This part is the pressure tube of a small air cylinder, in which a piston with a 40 mm seal and guide ring slides. Measured from one end face, the two end caps bear at 0 and 74 mm; each is 53 mm square and enters the tube with a 39.95 mm spigot, 6 mm long, whose O-ring sits 2.2 to 4.2 mm inside. At each end four M6 screws on a 38 mm square reach 14 mm into the part and clamp with 5.5 kN each. It holds 10 bar in work and 15 bar at proof, from -20 to 70 °C, on air without oil, and 20,000 are needed a year.

Tube and screw anchorage can be one section, so I extrude it in 6063-T6. At 20,000 a year the die pays. A 45.5 mm round body carries four lobes, 10.5 mm wide, centred on the screws, which stay inside the caps' 53 mm square.

The wall is 2.75 mm. At 15 bar it sees 1.5 × 20 / 2.75 = 11 MPa.

The lobes are extruded with 4.5 mm holes, so the drill only opens them to 5 mm for 20 mm at each end. The M6 thread runs 17 mm deep, past the screw's 14 mm, which is more than two diameters of grip in aluminium.

The bore is honed to 40 mm and hard anodised as a running surface for the seal. Each mouth opens at 30° over 1.5 mm, so that piston seal and O-ring slide in uncut. The O-ring starts at 2.2 mm and therefore rests on the full bore.

CAD program (CadQuery, mm):

```python
"""Barrel."""

from math import cos, hypot, radians, tan
import cadquery as cq

BORE = 40
LEAD_L = 1.5  # 30 degree lead-in for the seals, at each mouth
LEAD = LEAD_L * tan(radians(30))
BARREL_L, BARREL_D, LOBE_W, LOBE_ROOT = 74, 45.5, 10.5, 1
BOLTS = 38  # ISO 15552: four M6 on this square
M6 = 6
M6_CORE = 5
LOBE_HOLE, LOBE_DRILL, LOBE_TAP = 4.5, 20, 17


def revolved(outline):
    """An outline of (diameter, z) revolved about z, closed along the axis."""
    ends = [(0, outline[-1][1]), (0, outline[0][1])]
    points = [(d / 2, z) for d, z in outline + ends]
    return cq.Workplane("XZ").polyline(points).close().revolve(360, (0, 0, 0), (0, 1, 0))


def at_root(edge):
    """Whether an upright edge is where a lobe meets the round body."""
    c = edge.Center()
    return abs(hypot(c.x, c.y) - BARREL_D / 2) < 0.01 and abs(c.y) > 1


barrel = cq.Workplane("XY").circle(BARREL_D / 2).extrude(BARREL_L)
for angle in (45, -45):
    lobes = cq.Workplane("XY").slot2D(BOLTS / cos(radians(45)) + LOBE_W, LOBE_W, angle).extrude(BARREL_L)
    barrel = barrel.union(lobes)
barrel = barrel.edges("|Z").filter(at_root).fillet(LOBE_ROOT)

barrel = barrel.cut(cq.Workplane("XY").rarray(BOLTS, BOLTS, 2, 2).circle(LOBE_HOLE / 2).extrude(BARREL_L))
barrel = barrel.cut(revolved([(BORE + 2 * LEAD, 0), (BORE, LEAD_L), (BORE, BARREL_L - LEAD_L), (BORE + 2 * LEAD, BARREL_L)]))

for z, inward in ((0, 1), (BARREL_L, -1)):
    for diameter, depth in ((M6_CORE, LOBE_DRILL), (M6, LOBE_TAP)):
        holes = (
            cq.Workplane("XY", origin=(0, 0, z))
            .rarray(BOLTS, BOLTS, 2, 2)
            .circle(diameter / 2)
            .extrude(inward * depth)
        )
        barrel = barrel.cut(holes)

result = barrel
```
